Where a servo's lead leaves its case, something must keep out splashes, hold the lead against a pull or a push, and spare it a sharp bend. Datum: the lead's axis at the outer face of the case wall.

The lead is three bonded 1.2 mm wires side by side, 3.6 × 1.2 mm over all. The wall is 1.4 mm thick, with a notch 4.7 mm wide that runs from 1.0 mm below the axis to the joint 1.3 mm above it. The upper case half and its rubber seal close the notch when the screws are tightened. Inside, a stop with the same notch stands 2.5 mm behind the outer face, and there is 2.6 mm of room below the axis and 5.0 mm above it. Outside, stay within 7 mm of the wall. The part is threaded on the lead before the wires are soldered. Grease may reach it. Quantity: 50,000 a year.

A soft block that the case itself squeezes can seal and grip without glue. I mould it in NBR, which stands grease, round a blade that forms the lead's passage. The passage has the lead's own section.

The neck is 5.0 × 2.6 mm, 0.3 mm over the notch each way, so closing the case presses it on the wires. It is 1.25 mm long in a 1.4 mm wall, so foot and flange pinch the wall between them.

Inside, a flange 7.2 × 4.0 × 1.2 mm takes a pull on the lead. Wall and stop leave it 1.1 mm, so it sits 0.1 mm tight between them, and the stop takes a push without play. Outside, the foot is 6.3 × 3.6 mm and overlaps the notch by 0.8 mm at the sides and below.

From there the block swells to 6.7 × 3.9 mm and tapers to 5.6 × 2.7 mm at 5.4 mm from the wall. It gets more flexible toward the tip, which spreads the lead's bend.

The model, in build123d:

```python
"""Cable boot."""

from functools import cache
from build123d import *

BOTTOM_TOP = 5.3
BOTTOM_WALL = 1.4
LEAD_Z, WIRE_D = 4.0, 1.2
BOOT_FOOT, BOOT_ROOT, BOOT_TIP, BOOT_BEVEL, BOOT_LENGTH, BOOT_R = (6.3, 3.6), (6.7, 3.9), (5.6, 2.7), 1.0, 5.4, 0.4
BOOT_NOTCH, BOOT_FLANGE, BOOT_FLANGE_T, BOOT_SQUEEZE = (4.7, 2.3), (7.2, 4.0), 1.2, 0.3  # the foot overlaps the notch by 0.8
BOOT_NECK_L = BOTTOM_WALL - BOOT_SQUEEZE / 2  # foot and flange grip the wall between them


def lead_section():
    """The three bonded wires, across x."""
    with BuildSketch(Plane.YZ) as section:
        with GridLocations(WIRE_D, 0, 3, 1):
            Circle(WIRE_D / 2)
        Rectangle(2 * WIRE_D, WIRE_D / 2)
    return section.sketch


@cache
def make_boot():
    """Along -x from the outer face of the case, about the lead."""
    with BuildPart() as boot:
        for size, x in ((BOOT_FOOT, 0), (BOOT_ROOT, -BOOT_BEVEL), (BOOT_TIP, -BOOT_LENGTH)):
            with BuildSketch(Plane.YZ.offset(x)):
                RectangleRounded(*size, BOOT_R)
        loft(ruled=True)
        # The flange holds it in the notch, and the squeeze on the neck closes it on the lead
        with BuildSketch(Plane.YZ):
            with Locations((0, BOTTOM_TOP - BOOT_NOTCH[1] / 2 - LEAD_Z)):
                Rectangle(BOOT_NOTCH[0] + BOOT_SQUEEZE, BOOT_NOTCH[1] + BOOT_SQUEEZE)
        extrude(amount=BOOT_NECK_L)
        with BuildSketch(Plane.YZ.offset(BOOT_NECK_L)):
            RectangleRounded(*BOOT_FLANGE, BOOT_R)
        extrude(amount=BOOT_FLANGE_T)
        extrude(lead_section(), amount=BOOT_LENGTH, both=True, mode=Mode.SUBTRACT)
    return boot.part


result = make_boot()
```
